The motor that turns a robot's base drives a spur gear of module 2.5 with 86 teeth, 142.5 mm from its shaft; we need the pinion between them. From the motor's face, the gear's teeth lie at 40 to 58 mm. The motor's 35 mm shaft has a shoulder at 6 mm and ends at 55 mm, with an M8 thread in its end and a key 10 mm wide that reaches 20.5 mm from the axis. The pinion enters through an 84 mm bore with a floor at 65.5 mm and runs in grease. It turns at up to 3,760 rpm and passes 26 N m at most, in both directions, two shifts a day. 300 are made each year.

Centre distance and module leave 2 × 142.5 ÷ 2.5 − 86 = 28 teeth. The tip diameter is 75 mm, which passes the 84 mm bore. The tooth force is only 26 ÷ 0.035 m = 743 N, but the flanks run at nearly 14 m/s, so wear and smooth running matter more than strength.

I use tempered 42CrMo4, turned, with its bore ground, and hob the teeth last on that bore. Gas nitriding then hardens the flanks without the distortion of a quench, so they need no grinding.

The teeth are 22 mm wide and stand 2 mm past the gear at each end, which forgives small axial errors. A 52 mm hub reaches back to the shaft's shoulder. The bore runs 0.5 mm past the shaft's end, so an end washer clamps the pinion. That washer and part of the screw head lie in a 46 mm recess.

The part in build123d (millimetres):

```python
"""J1 pinion."""

import math
from dataclasses import dataclass
from build123d import *

WAYS = {"+X": (1, 0, 0), "-X": (-1, 0, 0), "+Y": (0, 1, 0), "-Y": (0, -1, 0), "+Z": (0, 0, 1), "-Z": (0, 0, -1)}
CUT = Mode.SUBTRACT


def polar(radius, angle, centre=(0, 0)):
    return centre[0] + radius * math.cos(math.radians(angle)), centre[1] + radius * math.sin(math.radians(angle))


def ring(d, count, start=0, centre=(0, 0)):
    return [polar(d / 2, start + 360 * k / count, centre) for k in range(count)]


def spot(axis, at, centre=(0, 0)):
    """The point at `at` on an axis; centre holds the other two coordinates in the order x, y, z."""
    point = list(centre)
    point.insert("XYZ".index(axis[-1]), at)
    return Vector(*point)


def facing(axis, at, centre=(0, 0)):
    return Plane(spot(axis, at, centre), x_dir=(0, 1, 0) if axis[-1] == "X" else (1, 0, 0), z_dir=WAYS[axis])


def across(axis, at):
    """The sketch plane whose u and v are the other two coordinates."""
    return facing({"X": "+X", "Y": "-Y", "Z": "+Z"}[axis[-1]], at)


def outline(*points):
    """A closed outline through (u, v) or (u, v, corner radius)."""
    with BuildSketch() as sketch:
        make_face(Wire.make_polygon([p[:2] for p in points]).edges())
        for u, v, radius in (p for p in points if len(p) == 3):
            fillet(sketch.vertices().sort_by_distance((u, v, 0))[0], radius)
    return sketch.sketch


def disc(d, *centres):
    with BuildSketch() as sketch:
        with Locations(*centres or [(0, 0)]):
            Circle(d / 2)
    return sketch.sketch


def tile(width, height, radius=0, *centres, angle=0):
    with BuildSketch() as sketch:
        with Locations(*centres or [(0, 0)]):
            if radius:
                RectangleRounded(width, height, radius, rotation=angle)
            else:
                Rectangle(width, height, rotation=angle)
    return sketch.sketch


def prism(sketch, axis, start, end, draft=0, mode=Mode.ADD):
    """Extrudes a sketch along an axis; with draft it narrows toward the end."""
    plane = facing(("+" if end > start else "-") + axis, start)
    if plane.y_dir != across(axis, start).y_dir:
        sketch = sketch.mirror(Plane.XZ)
    faces = [face if face.normal_at().Z > 0 else -face for face in sketch.faces()]
    solid = plane * extrude(faces, abs(end - start), taper=draft, mode=Mode.PRIVATE)
    return solid if mode == Mode.PRIVATE else add(solid, mode=mode)


def spun(section, axis="Z", centre=(0, 0), mode=Mode.ADD):
    """Revolves a half section, a sketch or points (radius, place on the axis), about an axis."""
    section = outline(*section) if isinstance(section, (list, tuple)) else section
    solid = facing("+" + axis, 0, centre) * revolve(Plane.XZ * section, Axis.Z, mode=Mode.PRIVATE)
    return solid if mode == Mode.PRIVATE else add(solid, mode=mode)


def stepped(*steps, edge=0.0):
    """One side of a turned section from steps (diameter, from, to); edge breaks the outer corners, a negative one those of a bore."""
    points = []
    for k, (d, start, end) in enumerate(steps):
        proud = [edge and (not 0 <= n < len(steps) or (d - steps[n][0]) * edge > 4 * edge * edge) for n in (k - 1, k + 1)]
        points += [(d / 2 - edge, start), (d / 2, start + abs(edge))] if proud[0] else [(d / 2, start)]
        points += [(d / 2, end - abs(edge)), (d / 2 - edge, end)] if proud[1] else [(d / 2, end)]
    return points


def turned(outside, inside=None):
    """The half section between an outside and a bore, both listed upward."""
    return [*outside, *(inside or [(0, outside[0][1]), (0, outside[-1][1])])[::-1]]


def tooth_flank(module, teeth):
    """Points (radius, angle from the tooth's middle) up one involute flank."""
    pitch, alpha = module * teeth / 2, math.radians(20)
    base, root, tip = pitch * math.cos(alpha), pitch - 1.25 * module, pitch + module
    half = (math.pi * module / 2 - BACKLASH * module) / (2 * pitch) + math.tan(alpha) - alpha
    rolls = [math.sqrt((r / base) ** 2 - 1) for r in (max(base, root), tip)]
    steps = [rolls[0] + (rolls[1] - rolls[0]) * k / 3 for k in range(4)]
    flank = [(base * math.hypot(1, t), math.degrees(half - t + math.atan(t))) for t in steps]
    return flank if base < root else [(root, flank[0][1]), *flank[1:]]


def gear(module, teeth):
    """A spur gear with a tooth on +X."""
    flank = tooth_flank(module, teeth)
    with BuildSketch() as sketch:
        with BuildLine():
            for angle in (360 * k / teeth for k in range(teeth)):
                up, down = [polar(r, angle - a) for r, a in flank], [polar(r, angle + a) for r, a in flank[::-1]]
                Spline(*up)
                Line(up[-1], down[0])
                Spline(*down)
                Line(down[-1], polar(flank[0][0], angle + 360 / teeth - flank[0][1]))
        make_face()
    return sketch.sketch


BACKLASH = 0.03  # of the module, off each tooth
EDGE = 0.5  # lead-in chamfer of turned pieces and pegs
KEYS = {14: (5, 5, 3), 19: (6, 6, 3.5), 22: (6, 6, 3.5), 35: (10, 8, 5)}  # DIN 6885: width, height, depth in the shaft
SHAFT_ROOT = 6  # from a motor's face to the shoulder of its shaft


@dataclass(frozen=True)
class Motor:
    """An AC servo motor: face at z = 0, shaft toward +z. Pairs are (diameter or side, length)."""

    rating: str
    frame: float
    notch: float
    flange: float
    length: float
    brake: float
    cap: tuple
    pilot: tuple
    circle: float
    screw: int
    shaft: tuple
    tip: int
    rotor: tuple
    plugs: tuple
    kg: float

    @property
    def holes(self):
        return ring(self.circle, 4, 45)


J1_MOTOR = Motor("3 kW 14.3 N m, 4500 rpm top, brake 24 V 20 N m, FKM shaft seal", 176, 38, 18, 180, 48, (120, 34), (114.3, 3), 200, 12, (35, 55), 8, (100, 80), (23, 17), 17)
J1_MODULE = 2.5
J1_PINION_TEETH = 28
J1_GEAR_Z = 446
J1_GEAR_FACE = 18
J1_MOTOR_SEAT = 504


@dataclass(frozen=True)
class Teeth:
    module: float
    count: int
    start: float
    end: float

    @property
    def tip_d(self):
        return self.module * (self.count + 2)


@dataclass(frozen=True)
class Keyway:
    """A keyway on +X for a shaft of diameter d."""

    d: float
    start: float
    end: float

    @property
    def width(self):
        return KEYS[self.d][0]

    @property
    def floor(self):
        return self.d / 2 - KEYS[self.d][2]

    @property
    def top(self):
        return self.floor + KEYS[self.d][1] + 0.3

    @property
    def place(self):
        return Pos(self.floor, 0, (self.start + self.end) / 2)


def hob(teeth):
    with BuildSketch() as gaps:
        Circle(teeth.tip_d / 2 + 2)
        add(gear(teeth.module, teeth.count), mode=CUT)
    prism(gaps.sketch, "Z", teeth.start, teeth.end, mode=CUT)


def broach(key):
    prism(tile(key.top, key.width, 0, (key.top / 2, 0)), "Z", key.start, key.end, mode=CUT)


def turn(outside, inside=()):
    """Revolves steps (diameter, from, to), with lead-in chamfers; without bore steps the piece is solid."""
    spun(turned(stepped(*outside, edge=EDGE)))
    for step in inside:
        prism(disc(step[0]), "Z", *step[1:], mode=CUT)
    for k, (d, start, end) in enumerate(inside):
        for at, way, neighbour in ((start, 1, k - 1), (end, -1, k + 1)):
            opens = inside[neighbour][0] > d + 4 * EDGE if 0 <= neighbour < len(inside) else at in (outside[0][1], outside[-1][2])
            if opens:
                spun([(0, at), (d / 2 + EDGE, at), (d / 2, at + way * EDGE), (0, at + way * EDGE)], mode=CUT)


J1_PINION = Teeth(J1_MODULE, J1_PINION_TEETH, J1_MOTOR_SEAT - J1_GEAR_Z - J1_GEAR_FACE - 2, J1_MOTOR_SEAT - J1_GEAR_Z + 2)
J1_PINION_KEYWAY = Keyway(J1_MOTOR.shaft[0], SHAFT_ROOT, J1_MOTOR.shaft[1] + 0.5)
J1_PINION_OUTSIDE = [(52, SHAFT_ROOT, J1_PINION.start), (J1_PINION.tip_d, J1_PINION.start, J1_PINION.end)]
J1_PINION_INSIDE = [(J1_MOTOR.shaft[0], SHAFT_ROOT, J1_PINION_KEYWAY.end), (46, J1_PINION_KEYWAY.end, J1_PINION.end)]

with BuildPart() as pinion:
    turn(J1_PINION_OUTSIDE, J1_PINION_INSIDE)
    hob(J1_PINION)
    broach(J1_PINION_KEYWAY)

result = pinion.part
```
